A toy rover's dish antenna stands on a 3 mm wooden mast beside the front camera, and the mast needs an upper guide in which it turns by hand. The camera's column offers a 2 mm high place for it, between two flat plates in a stack. Taking the column's centre as datum, two tongues pass through that place; each is 6 mm long fore and aft and 2 mm thick, and their inner faces are 1 mm to either side. The mast's axis is 1 mm forward and 9.5 mm to the left. An upright plate stands 14 mm to the left. The mast's lower guide is 12.5 mm below, and a fingertip can push on the dish with 1 N as much as 100 mm above. Yearly need: 30,000, in dry rooms, assembled without glue.

The guide's place in the stack is 2 mm high, which calls for one piece of 2 mm plywood, laser cut.

Leverage makes the guide's load larger than the push: 1 N × 112.5/12.5 = 9 N. A round lug of 4.2 mm radius surrounds the mast, with 2.6 mm of wood outside the hole. A neck 8.4 mm wide joins it to the body, so nothing between the two is narrower than the wood beside the hole. The lug's end stops at 13.7 mm, 0.3 mm short of the upright plate. The slots are 0.12 mm wider than the tongues, so the piece can shift 0.06 mm to the left, which still leaves 0.24 mm. A lug of 4.5 mm radius would just reach the plate, and that shift would press it on.

The hole is 3.25 mm, so the mast turns freely even when the wood swells. The price is a lean of about 1° between the two guides.

The body is an octagon of 16 x 15 mm. Two slots take the column's tongues, 0.05 mm tight along their length, and together they keep the lug from swinging.

CAD program (OpenSCAD, mm):

```openscad
// Mast base.

$fn = 96;

PLY = 2;  // bodywork
FIT = 0.05;  // between two cut edges: a tenon is tight along its mortise only; proved on each batch of sheet
RELIEF = 0.12;  // sheet varies, so a slot is this much wider than the sheet in it
WOOD_PLAY = 0.25;  // running in plywood, which the builder waxes
CAMERA_X = -1;
BASE_SIZE = [16, 15, 2.5];  // length, width, corner
COLUMN_TENON = 6;
MAST_AT = [0, 9.5];
MAST_D = 3;
LUG_R = 4.2;  // ends 0.3 short of the upright plate

mast = [MAST_AT[0] - CAMERA_X, MAST_AT[1]];
eps = 0.01;

// Tight along its length, easy across the sheet that enters it.
module mortise(length) {
    square([length - FIT, PLY + RELIEF], center = true);
}

module column_mortises() {
    for (side = [-1, 1])
        translate([0, side * 1.25 * PLY - side * PLY / 4])
            mortise(COLUMN_TENON);
}

module octagon(length, width, corner) {
    hull() {
        square([length, width - 2 * corner], center = true);
        square([length - 2 * corner, width], center = true);
    }
}

module lug() {
    translate(mast)
        circle(LUG_R);
    translate([mast[0] - LUG_R, BASE_SIZE[1] / 2 - eps])
        square([2 * LUG_R, mast[1] - BASE_SIZE[1] / 2 + eps]);
}

linear_extrude(PLY)
    difference() {
        union() {
            octagon(BASE_SIZE[0], BASE_SIZE[1], BASE_SIZE[2]);
            lug();
        }
        column_mortises();
        translate(mast)
            circle(d = MAST_D + WOOD_PLAY);
    }
```
